- Two of these tie the sides of a small tracked robot together and serve as its deck. The user bolts battery and boards on top.
- Fits between side plates 104.5 mm apart.
- Rests on a bracket at each end. From the plate's centre, the bracket screws (M4) are 38 mm toward each side and 9.5 mm fore and aft. Each bracket has an 11 mm square opening between its screws. It reaches 22.5 mm in from its side plate, under the plate's whole width, and its screws come up from below into nuts on the deck.
- A stick-on clip, 16 mm square, holds a motor's plug under each plate and covers four holes between the brackets.
- Accessories follow a system of M4 holes at 9.5 mm and 11 mm square sockets.
- Load: 0.3 kg, at worst all in the middle of one plate. If one track is blocked while the other pulls, each end also sees about 0.3 N m in the plate's own plane.
- Dry indoor use; 10,000 a year.

The deck must offer mounting holes everywhere, so the hole pattern comes first and the strength is checked afterwards.

Eleven grid steps less 0.2 mm give 104.3 mm, which drops between the side plates with a little play. Three rows make it 28.3 mm wide. The second column from each end lies at 38 mm, exactly over the brackets: its outer holes take the bracket screws, and its middle one becomes the 11 mm square socket, open right through the bracket.

Not all of the 31 round holes take a through bolt. The end columns lie over the brackets, and in the third column from each end an M4 bolt would foul the bracket's edge by 0.75 mm. That leaves the five middle columns, 15 holes, or 11 with the plug's clip in place. Nearer the sides, accessories go in the sockets or on longer bracket screws.

At 4 mm thick, a row of three holes leaves 15.7 mm of width. The payload gives 3 N × 104 mm / 4 = 78 N mm, about 2 MPa. The racking moment acts across the plate's width, where it is far stiffer.

ABS, moulded flat and parted at half thickness. Core pins form the holes with a 0.4 mm chamfer at both faces, so either side can be up.

The model, in CadQuery:

```python
"""Cross plate."""

import cadquery as cq

GRID = 9.5
PLATE_GAP = 0.2  # plates are this much under a whole number of grid steps
PLATE_W = 3 * GRID - PLATE_GAP
PLATE_T, PLATE_CORNER, PLATE_EDGE = 4, 3.5, 0.5
HOLE, HOLE_CHAMFER = 4.2, 0.4  # for M4
SQUARE = 11
CROSS_HOLES = 11
PAIR = (-1, 1)


def mouths(part, diameter):
    """The rims of all round holes of that diameter."""
    return part.edges("%CIRCLE").filter(lambda e: abs(e.radius() - diameter / 2) < 0.001)


holes = CROSS_HOLES

squares = [(holes - 3) / 2 * GRID * way for way in PAIR]
grid = [((column - (holes - 1) / 2) * GRID, row * GRID) for column in range(holes) for row in (-1, 0, 1)]

plate = (
    cq.Workplane("XY")
    .box(holes * GRID - PLATE_GAP, PLATE_W, PLATE_T)
    .edges("|Z")
    .fillet(PLATE_CORNER)
    .faces("|Z")
    .edges()
    .fillet(PLATE_EDGE)
    .faces(">Z")
    .workplane(origin=(0, 0, 0))
    .pushPoints([(x, y) for x, y in grid if y or x not in squares])
    .hole(HOLE)
)
plate = mouths(plate, HOLE).chamfer(HOLE_CHAMFER)
plate = (
    plate.faces(">Z")
    .workplane(origin=(0, 0, 0))
    .pushPoints([(x, 0) for x in squares])
    .rect(SQUARE, SQUARE)
    .cutThruAll()
)

result = plate
```
